- Inside a robot's hand, this shaft takes the last axis's drive from a bevel pinion to the input gear of a reducer.
- Datum: the point where the bevel gears' axes cross; positions run along the shaft.
- Bevel pinion: bore 15, from 20 to 43, 22 teeth of module 2.5.
- Two ball bearings 15 × 35 × 11, at 43 to 54 and 83 to 94. Their inner rings need a shoulder on the sides that face each other, below 21.4 in diameter.
- Reducer's input gear: bore 15, from 116 to 146.
- Both gears take 5 × 3 × 14 parallel keys.
- 3,000 rpm, 11 N m continuous and 26 N m peak, both ways. Grease all round.
- 2,000 a year.

The bores fix 15 mm for both ends, so the steel has to suit that size. At 26 N m a key presses on its slot with 26 / 0.0075 = 3.5 kN. Over 9 mm of straight flank, about 1.5 high, that is some 260 MPa. I therefore turn the shaft from tempered 42CrMo4.

Torsion is mild: 59 MPa on the 13.1 mm left under a keyway. The pinion overhangs its bearing. Its tooth force of about 1.15 kN, 20 mm from the bearing's face, bends the shaft there with some 70 MPa.

Between the bearings, from 54 to 83, the shaft is 19.05 thick. That gives each inner ring a shoulder 2 mm high and stays under the 21.4 limit. The seats are 15.01, a light press for bearings and gears.

The shaft runs from 20 to 145, 1 mm short of the end of the gear's bore. The keyways are centred at 29 and 132.

The model, in CadQuery:

```python
"""Pinion shaft."""

import cadquery as cq

EDGE = 0.5  # lead-in of shafts and bearing seats
SEAT = 0.01  # goes on a shaft in a ball bearing, k5

KEY_W, KEY_H, KEY_LENGTH, KEY_SEAT = 5, 3, 14, 1.9  # DIN 6885-3
B6202_WIDTH = 11  # ball bearing 6202-2RS
A6_PINION_FRONT, A6_PINION_BACK = 20, 43  # front, back: ends of the bore, from the apex
PINION_BEARING_XS = (A6_PINION_BACK, 83)

D, SEAT_D = 19.05, 15
ENDS = (A6_PINION_FRONT, 145)
SHOULDERS = (PINION_BEARING_XS[0] + B6202_WIDTH, PINION_BEARING_XS[1])
KEYS = (29, 132)

seats = (
    cq.Workplane("XY", origin=(0, 0, ENDS[0]))
    .circle((SEAT_D + SEAT) / 2)
    .extrude(ENDS[1] - ENDS[0])
    .faces("<Z or >Z")
    .edges()
    .chamfer(EDGE)
)

collar = (
    cq.Workplane("XY", origin=(0, 0, SHOULDERS[0]))
    .circle(D / 2)
    .extrude(SHOULDERS[1] - SHOULDERS[0])
)

keys = (
    cq.Workplane("YZ", origin=(SEAT_D / 2 - KEY_SEAT, 0, 0))
    .pushPoints([(0, z) for z in KEYS])
    .slot2D(KEY_LENGTH, KEY_W, 90)
    .extrude(KEY_H)
)

result = seats.union(collar).cut(keys)
```
